Outer cover for a transformer's high-voltage coil. It binds and protects the last layer of wire and insulates it toward the next phase.

Take the coil's centre as origin, z up. The coil is an oval 302 wide that reaches to y = −200 on the front and has a low crown on the rear. With its end rings, each 15 high, it is 350 high. Wire leads leave the front face within x = ±20, at heights between −157 and +136, and are joined there after covering.

Neighbouring coils stand 12 apart, bare to bare. That gap also holds both coils' covers and a 4 mm board, and at least 5 must stay open for oil.

The cover is in hot oil for life. Three coils in each of 500 units makes 1,500 a year.

Tape wound straight onto the coil follows the oval and its crown without any tooling, and holds the last layer while the coil is baked.

The build is 1 mm. Two covers and the board then take 6 of the 12 mm between coils and leave 6 for oil.

It runs the full 350 height, over the end rings, so that their edges are bound in too. The front has one opening 50 wide and 326 high for all the leads. This leaves 5 beside the outermost lead and 6 below the lowest, enough to reach the joints. Above and below the opening, 12 mm of tape still close the ring, but these bands lie wholly on the end rings. Over the wire the opening cuts every turn of tape, and only a bond can hold it there. So the tape is resin-coated and cures onto the wire in the bake, and the opening is cut after that, over a strip of pressboard laid in first to keep the knife off the wire.

The part in FreeCAD (millimetres):

```python
"""Coil wrap."""

import math

import FreeCAD as App
import Part
from FreeCAD import Vector

PACKETS = ((150, 84), (140, 98), (120, 111), (100, 118), (70, 124))
CORE_W, CORE_Y = PACKETS[0][0], PACKETS[-1][1]
EYE_PLAY = 3
EYE_W, EYE_L, EYE_R = CORE_W + 2 * EYE_PLAY, 2 * (CORE_Y + EYE_PLAY), 50
LV_BUILD = (2, 27)
HV_BUILD = (39, 73)
CROWN_SLOPE = 25  # of the crown's flanks, in degrees
WRAP_T = 1
WRAP = (HV_BUILD[1], HV_BUILD[1] + WRAP_T)
COIL_H = 350
LEAD_WINDOW_W = 50
LEAD_WINDOW_H = 326
BAR_T = 8


def outline(points):
    """A closed outline; the third number rounds that corner."""
    corners = [Vector(u, v, 0) for u, v, radius in points]
    arcs = []
    for i, (u, v, radius) in enumerate(points):
        corner = corners[i]
        back = (corners[i - 1] - corner).normalize()
        ahead = (corners[(i + 1) % len(corners)] - corner).normalize()
        half_angle = back.getAngle(ahead) / 2
        reach = radius / math.tan(half_angle)
        middle = corner + (back + ahead).normalize() * (radius / math.sin(half_angle) - radius)
        arcs.append((corner + back * reach, middle, corner + ahead * reach))
    edges = []
    for i, (start, middle, end) in enumerate(arcs):
        edges.append(Part.LineSegment(arcs[i - 1][2], start).toShape())
        edges.append(Part.Arc(start, middle, end).toShape())
    return Part.Face(Part.Wire(edges))


def coil_outline(out, bars):
    """So far outside the eye, the coil's inner opening. One lead bar inside the coil makes the whole rear, +y, stand out; a second raises only a crown on it."""
    half, end, radius = EYE_W / 2 + out, EYE_L / 2 + out, EYE_R + out
    side = [(half, -end, radius), (half, end + bars * BAR_T, radius)]
    if bars == 2:
        slope = math.radians(CROWN_SLOPE)
        drop = radius * (1 - math.tan(math.pi / 4 - slope / 2))
        side[1:] = [(half, end + BAR_T - drop, radius), (half - (BAR_T + drop) / math.tan(slope), end + bars * BAR_T, out - LV_BUILD[1])]
    return outline(side + [(-x, *rest) for x, *rest in reversed(side)])


def oval(build, bars):
    """A shell round the eye; on the rear it stands out by the lead bars that lie under it."""
    return coil_outline(build[1], bars).cut(coil_outline(build[0], bars)).Faces[0]


def wound(build, high, bars):
    """A wound shell. Its turns of tape are drawn as one body."""
    return oval(build, bars).translated(Vector(0, 0, -high / 2)).extrude(Vector(0, 0, high))


wrap = wound(WRAP, COIL_H, 2)
window = Part.makeBox(LEAD_WINDOW_W, EYE_L, LEAD_WINDOW_H, Vector(-LEAD_WINDOW_W / 2, -EYE_L, -LEAD_WINDOW_H / 2))
wrap = wrap.cut(window)  # the taps and the finish leave the outer layer here

result = wrap
Part.show(result)
```
